Please design the piece that hangs a small gearbox and motor, 2.2 kg together, in the robot's base plate. Heights are from the plate's top face, on the common vertical axis.

The plate is 25 mm thick, has a Ø80 bore, and carries four M5 threads on Ø95 at 45°. Above it lies a flange 20 mm thick with a Ø110.2 bore. The gearbox points down, its mounting face 50 mm below the datum. It has a Ø40 pilot 3 mm long and four M5 threads, 12 mm deep, on Ø52 at 45°. Its body is Ø60 for 62 mm from that face, then 61 mm square. The output shaft must run true to the plate's bore.

Torque is 16 Nm either way, reversing with each pick. The surroundings are dry. We build 200 a year.

A cup suits this: a rim on the plate, a body through the bore and a floor under the gearbox. All its fits lie on one axis, so I turn it from 6061, and the two pilots can be cut in one clamping and run true.

The body is 0.04 mm under the Ø80 bore. The rim, Ø110 × 8, fits inside the flange above. The inside is Ø66, which clears the gearbox by 3 mm all round and leaves a 7 mm wall. The gearbox's square part starts 12 mm above the datum, 4 mm over the rim, so the cup need not widen for it.

The floor is 10 mm thick, so M5 × 20 screws from below reach 10 mm into the gearbox. At 5 kN each, the four hold 4 × 5,000 × 0.15 × 0.026 = 78 Nm by friction, well over 16. A 1.5 mm chamfer leads the cup into the plate.

The part in CadQuery (millimetres):

```python
"""Tool adapter. A cup that hangs in the base plate and carries the tool gearbox; z = 0 is its seat."""

import math
import cadquery as cq

CLEAR = {3: 3.4, 4: 4.5, 5: 5.5, 6: 6.6, 8: 9, 10: 11, 12: 13.5}
LEAD_IN = 0.5
TOOL_GEAR_PILOT = 40
TOOL_GEAR_PCD = 52
ADAPTER_FLANGE, ADAPTER_RIM, ADAPTER_D, ADAPTER_BORE, ADAPTER_DEPTH, ADAPTER_FLOOR, ADAPTER_PCD = 110, 8, 80, 66, 60, 10, 95


def sin(a):
    return math.sin(math.radians(a))


def cos(a):
    return math.cos(math.radians(a))


def polar(r, a):
    return (r * cos(a), r * sin(a))


def ring(d, count, start=0):
    """Points on a pitch circle."""
    return [polar(d / 2, start + 360 * k / count) for k in range(count)]


def half_section(points):
    """A closed outline of (radius, z) points, to be revolved about Z."""
    return cq.Workplane("XZ").polyline(points).close()


ADAPTER_SCREWS = ring(ADAPTER_PCD, 4, 45)
TOOL_GEAR_SCREWS = ring(TOOL_GEAR_PCD, 4, 45)
ADAPTER_OUTSIDE = [(ADAPTER_D / 2 - 1.52, -ADAPTER_DEPTH), (ADAPTER_D / 2 - 0.02, 1.5 - ADAPTER_DEPTH), (ADAPTER_D / 2 - 0.02, 0), (ADAPTER_FLANGE / 2, 0),
                   (ADAPTER_FLANGE / 2, ADAPTER_RIM - 1), (ADAPTER_FLANGE / 2 - 1, ADAPTER_RIM)]
ADAPTER_INSIDE = [(ADAPTER_BORE / 2 + 1, ADAPTER_RIM), (ADAPTER_BORE / 2, ADAPTER_RIM - 1), (ADAPTER_BORE / 2, ADAPTER_FLOOR - ADAPTER_DEPTH),
                  (TOOL_GEAR_PILOT / 2 + LEAD_IN, ADAPTER_FLOOR - ADAPTER_DEPTH), (TOOL_GEAR_PILOT / 2, ADAPTER_FLOOR - ADAPTER_DEPTH - LEAD_IN), (TOOL_GEAR_PILOT / 2, -ADAPTER_DEPTH)]

adapter = (
    half_section(ADAPTER_OUTSIDE + ADAPTER_INSIDE)
    .revolve(360, (0, 0, 0), (0, 1, 0))
    .copyWorkplane(cq.Workplane("XY", origin=(0, 0, ADAPTER_RIM)))
    .pushPoints(ADAPTER_SCREWS)
    .hole(CLEAR[5], ADAPTER_RIM)
    .copyWorkplane(cq.Workplane("XY", origin=(0, 0, ADAPTER_FLOOR - ADAPTER_DEPTH)))
    .pushPoints(TOOL_GEAR_SCREWS)
    .hole(CLEAR[5], ADAPTER_FLOOR)
)

result = adapter
```
